The glazed door of a benchtop oven weighs 85 N and turns by 180° on two pins. This bracket holds the lower pin and a rubber buffer that stops the open door. Datum: the cabinet's front face, its underside, and the midpoint between the bracket's two threads.
- Threads: two M6 in the cabinet's front, 30 mm apart, 24 mm up. The door's height is set here, by 0.5 mm either way.
- Pin: upright, 47 mm in front and 18 mm to the right, with a 7 mm spigot. The door's bush rests on the bracket 4 mm above the underside.
- Buffer: 25 mm wide, with an M6 stud, 50 mm to the right and 25 mm up. Its nut must clear the cabinet's side wall, which is 29 mm to the right; the flat front ends at 26.5 mm.
- A push of 100 N on the handle of the fully open door puts 660 N on the buffer.
- In plain view, indoors, below 70 °C.
- 2,000 a year.

One bent plate can do all three jobs: a leaf under the door for the pin, a back against the cabinet, and a wing on the back for the buffer. It is laser-cut from 4 mm S235 and bent once, which needs no tool of its own at 2,000 a year. As it is in view, it is polished and chromed.

The buffer decides the thickness. It stands 23 mm beyond the point where the wing, 28 mm high, leaves the back: 660 N × 23 mm / (28 × 4² / 6) = 203 MPa, below the steel's 235. Plate of 3 mm would bear 361 and stay bent. The door's weight matters far less: 85 N × 45 mm / (54 × 4² / 6) = 27 MPa in the back.

At 4 mm the leaf also lies flush with the cabinet's underside. The inside of the bend has a radius of 5 mm, so that the plate doesn't crack. The holes for the M6 screws are 7 mm wide, which gives the 0.5 mm of adjustment. The pin's hole is reamed, because it sets the door's axis.

The model, in CadQuery:

```python
"""Lower hinge. Its back lies on y = 0, the leaf's outer face on z = 0. A buffer on the back's wing stops the door at 180 degrees."""

import cadquery as cq

CLEAR_6 = 6.6
PIN_X, PIN_Y = 583, -47
PIN_SPIGOT = 7
HINGE_X, HINGE_W, HINGE_T, HINGE_H, HINGE_REACH, HINGE_SPAN, HINGE_SCREW = 565, 54, 4, 39, 60, 30, 24
HINGE_BEND_R = 5  # the least that the plate bears cold
HINGE_HOLE = 7  # the door's end play is set in these holes
BUFFER_X = 615
BUFFER_Z = 25

buffer = (BUFFER_X - HINGE_X, BUFFER_Z)
bend = HINGE_BEND_R + HINGE_T

hinge = (
    cq.Workplane("YZ")
    .moveTo(-HINGE_REACH, 0)
    .lineTo(-bend, 0)
    .tangentArcPoint((0, bend), relative=False)
    .lineTo(0, HINGE_H)
    .lineTo(-HINGE_T, HINGE_H)
    .lineTo(-HINGE_T, bend)
    .tangentArcPoint((-bend, HINGE_T), relative=False)
    .lineTo(-HINGE_REACH, HINGE_T)
    .close()
    .extrude(HINGE_W / 2, both=True)
    .edges("(|Z and <Y) or (|Y and >Z and <X)")
    .fillet(2)
)

wing_h = 2 * (HINGE_H - BUFFER_Z)
wing = (
    cq.Workplane("XZ")
    .moveTo(HINGE_W / 2, BUFFER_Z)
    .slot2D(2 * (buffer[0] - HINGE_W / 2) + wing_h, wing_h)
    .moveTo(*buffer)
    .circle(CLEAR_6 / 2)
    .extrude(HINGE_T)
)

result = (
    hinge.union(wing)
    .copyWorkplane(cq.Workplane("XZ", origin=(0, -HINGE_T, 0)))
    .pushPoints([(side * HINGE_SPAN / 2, HINGE_SCREW) for side in (-1, 1)])
    .hole(HINGE_HOLE)
    .copyWorkplane(cq.Workplane("XY", origin=(0, 0, HINGE_T)))
    .pushPoints([(PIN_X - HINGE_X, PIN_Y)])
    .hole(PIN_SPIGOT)
)
```
